This part hangs a thruster of about 2.6 kg under the deck of an underwater vehicle and passes its 98 N thrust, ahead or astern, into the deck. Each vehicle has two; 40 a year.

Datum: the thruster's axis, with the middle of its waist. The waist is 66 mm in diameter and 40.4 mm long, between shoulders of 68 mm. The deck's underside lies 3.5 mm above the axis. A slot 154 mm wide in the deck leaves room above the motor. The deck is 20 mm polypropylene, with M6 clearance holes at 89 mm to each side of the axis, 10 mm fore and aft of the datum.

A separate strap closes round the motor from below. Its ears lie 0.5 mm under the axis and take M6 screws at 49 mm to each side. Water streams along the motor towards the propeller, so the part should stand in it as little as possible. Sea water.

A bent strip does this with little in the water's way: 316, 3 mm thick and 40 mm wide, with its width along the motor, so the flow meets only the 3 mm edge.

The middle is rolled to a 33 mm radius and arches over the waist, up into the deck's slot. The strip fills the 40.4 mm waist with 0.4 mm of play, so its edges push on the shoulders. Thrust is carried by shape and not by friction.

Both wings run out flat, 0.5 to 3.5 mm above the axis, and so lie against the deck. They end at 99 mm, 22 mm beyond the slot's edge. Two holes at 49 mm take the strap, whose ears stay 1 mm away so that the screws really squeeze the motor. Four holes at 89 mm spread the load over the soft deck.

The flat blank is laser cut, then bent and rolled; no tool is special to it.

CAD program (build123d, mm):

```python
"""Surge saddle. The origin is the datum: the thruster's axis at the middle of its waist. Here y points up to the deck and z aft along the motor; the names UP and AFT follow the vehicle's axes instead."""

import math
from typing import NamedTuple
from build123d import *

PORT, STARBOARD, AFT, AHEAD, UP, DOWN = (Vector(v) for v in ((1, 0, 0), (-1, 0, 0), (0, 1, 0), (0, -1, 0), (0, 0, 1), (0, 0, -1)))
SIDES = (1, -1)
FROM_TOP = (Align.CENTER, Align.CENTER, Align.MAX)


def at(origin, z_dir=UP, x_dir=None):
    """A place whose z axis points along z_dir."""
    return Plane(origin=origin, x_dir=x_dir, z_dir=z_dir).location


class Holes(NamedTuple):
    """Holes that enter at places, against their z axes. A tapped one has its thread to depth."""
    places: list
    d: float
    depth: float
    tap: bool = False
    through: bool = False
    sink: float = 0
    ream: bool = False


class Strip(NamedTuple):
    """A strip bent across its width. Its underside runs toward +x through (x, y) corners; a third figure is that bend's inside radius."""
    t: float
    width: float
    corners: list


UNF_7_16, UNF_1_2, UNF_5_8, G_1_4 = 11.11, 12.7, 15.88, 13.16  # 7/16-20, 1/2-20 and 5/8-18 UNF connector ports, G1/4 sensor port
PITCH = {3: 0.5, 4: 0.7, 5: 0.8, 6: 1, 8: 1.25, UNF_7_16: 1.27, UNF_1_2: 1.27, UNF_5_8: 1.411, G_1_4: 1.337}
CLEAR = {3: 3.4, 4: 4.5, 5: 5.5, 6: 6.6, 8: 9}
CLAMP_GAP = 0.5  # from the axis up to the wings, and as much down to the strap's ears, so that the screws squeeze the motor
DECK_Z = 282
WAIST_D = 66
MOUNT_W, MOUNT_T, MOUNT_STRAP_T, MOUNT_BEND_R, MOUNT_FLANK = 40, 3, 2, 4, 16  # the bow ends so many degrees short of the ears
MOUNT_SPAN, MOUNT_EDGE, MOUNT_PITCH = 49, 10, 20  # the strap's screws from the axis; any screw from the strip's end; a foot's two screws apart
SURGE_FOOT_X = 89
SURGE_Z = DECK_Z - MOUNT_T - CLAMP_GAP


def mount_holes(spots, t=MOUNT_T, facing=AFT):
    """M6 holes through a thruster's strap or saddle, at each spot and at its mirror image."""
    return Holes([at((s * x, y, z), facing) for s in SIDES for x, y, z in spots], CLEAR[6], t, through=True)


STRAP_EAR_HOLES, SADDLE_EAR_HOLES = (mount_holes([(MOUNT_SPAN, CLAMP_GAP + t, 0)], t) for t in (MOUNT_STRAP_T, MOUNT_T))
SURGE_FOOT_HOLES = mount_holes([(SURGE_FOOT_X, DECK_Z - SURGE_Z, s * MOUNT_PITCH / 2) for s in SIDES])


def mirrored(*corners):
    """The corners of one half, followed by those of the other."""
    return [*corners, *((-c[0], *c[1:]) for c in reversed(corners))]


def drill(*patterns):
    """Cuts hole patterns. A blind tapped hole is drilled three pitches deeper than its thread."""
    for h in patterns:
        with Locations(*h.places):
            Cylinder(h.d / 2, h.depth, align=FROM_TOP, mode=Mode.SUBTRACT)
            if h.tap and not h.through:
                Cylinder(round(h.d - PITCH[h.d], 1) / 2, h.depth + 3 * PITCH[h.d], align=FROM_TOP, mode=Mode.SUBTRACT)
            if h.sink:
                Cone(0, h.sink / 2, h.sink / 2, align=FROM_TOP, mode=Mode.SUBTRACT)


def bent_strip(strip):
    """Adds a strip, its width along z."""
    points = [Vector(c[:2]) for c in strip.corners]
    radii = [c[2] + strip.t * ((b - a).cross(d - b).Z > 0) for c, a, b, d in zip(strip.corners[1:], points, points[1:], points[2:])]
    with BuildSketch() as section:
        with BuildLine():
            FilletPolyline(*points, radius=radii)
            offset(amount=strip.t, side=Side.LEFT)
        make_face()
    extrude(section.sketch, strip.width / 2, both=True)


def half_clamp(t, *wing):
    """A bow over a thruster's waist. wing: its corners on one side, beyond the ear's bend."""
    r, flank = WAIST_D / 2, math.radians(MOUNT_FLANK)
    side = [((r - CLAMP_GAP * math.sin(flank)) / math.cos(flank), CLAMP_GAP, MOUNT_BEND_R), *wing]
    return Strip(t, MOUNT_W, [*mirrored(*side)[len(side):], (0, r / math.sin(flank), r), *side])


SURGE_SADDLE = half_clamp(MOUNT_T, (SURGE_FOOT_X + MOUNT_EDGE, CLAMP_GAP))


def mount(strip, *holes):
    with BuildPart() as part:
        bent_strip(strip)
        drill(*holes)
    return part.part


result = mount(SURGE_SADDLE, SADDLE_EAR_HOLES, SURGE_FOOT_HOLES)
```
